- Front of the sheet-metal cover round a stone router's vertical axis. 60 a year.
- Datum: front face and lower edge of the saddle plate, on its centre line.
- Side sheets: outer faces 222 mm apart, front edges 244 mm forward of the saddle. One is welded to this part; the other unscrews, from three small tabs welded inside this part.
- Roof: its top is 1,122 mm up. It is 1.5 mm sheet, cut to follow this part's shape, and welded to it.
- Lower edge: 287 mm up, level with the sides' front corners.
- Inside, a shield moves up and down. It is 189 mm wide and reaches 265 mm forward, with 26 mm chamfers at its front corners. Keep 20 mm clear of its front and chamfers.
- Load: hands and knocks only. Splashes of water.

The moving shield sets the depth: with the front 290 mm forward, 23.5 mm remain between the two sheets. I fold one piece of 1.5 mm DC01, the same thickness as its neighbours so that the welds grind flush.

The corners are 32 mm chamfers, each made by two 45° folds. They follow the shield's own chamfers, so the gap there is also about 23.5 mm. The four folds run the full 835 mm and stop a wide flat sheet from drumming.

Behind each chamfer a short return runs straight back to the side sheet's edge, 14 mm long. That puts the seam on a flat face, away from the fold. On one side it is welded; on the other it gives the tabs a place to sit, so the loose side lies flush.

Powder coating comes after the cover is welded, so that no seam stays bare.

CAD program (FreeCAD, mm):

```python
"""Head front. Its origin is on the centre line, in its front face and lower edge: 290 mm forward of the saddle's front face and 287 mm above the saddle's lower edge. y runs back, z up."""

import math

import FreeCAD as App
import Part
from FreeCAD import Vector

UP = Vector(0, 0, 1)
SHEET_T = 1.5
SADDLE_W = 219
HEAD_W, HEAD_FRONT, HEAD_CHAMFER, HEAD_SEAM, HEAD_TOP, HEAD_CHIN = SADDLE_W + 2 * SHEET_T, -290, 32, -244, 1122, 287


def outline(corners):
    """A closed face through corners (u, v) or (u, v, radius)."""
    points = [Vector(c[0], c[1], 0) for c in corners]
    bends = []
    for i, c in enumerate(corners):
        point = points[i]
        if len(c) == 2:
            bends.append([point])
            continue
        radius = c[2]
        a = (point - points[i - 1]).normalize()
        b = (points[(i + 1) % len(points)] - point).normalize()
        angle = a.getAngle(b) / 2
        setback = radius * math.tan(angle)
        middle = point + (b - a).normalize() * (radius / math.cos(angle) - radius)
        bends.append([point - a * setback, middle, point + b * setback])
    edges = []
    for bend, following in zip(bends, bends[1:] + bends[:1]):
        if len(bend) == 3:
            edges.append(Part.Arc(*bend).toShape())
        edges.append(Part.LineSegment(bend[-1], following[0]).toShape())
    return Part.Face(Part.Wire(edges))


def mirrored(half):
    """A symmetric outline from one half."""
    return half + [(-c[0], *c[1:]) for c in half[::-1]]


def bent(line, t, radius=None):
    """The section of a folded sheet: one face follows line, and the metal lies to its left."""
    radius = radius or t
    ways = [Vector(b[0] - a[0], b[1] - a[1], 0).normalize() for a, b in zip(line, line[1:])]
    near, far = [], []
    for point, a, b in zip(line, ways[:1] + ways, ways + ways[-1:]):
        shift = Vector(-a.y - b.y, a.x + b.x, 0) * (t / (1 + a.dot(b)))
        turn = a.cross(b).z
        radii = [(), ()] if abs(turn) < 1e-9 else [(radius + t,), (radius,)][:: 1 if turn > 0 else -1]
        near.append((*point, *radii[0]))
        far.append((point[0] + shift.x, point[1] + shift.y, *radii[1]))
    return outline(near + far[::-1])


half, c = HEAD_W / 2, HEAD_CHAMFER
seam = HEAD_SEAM - HEAD_FRONT
front = bent(mirrored([(-half, seam), (-half, c), (c - half, 0)]), SHEET_T).extrude(UP * (HEAD_TOP - HEAD_CHIN))

result = front
Part.show(result)
```
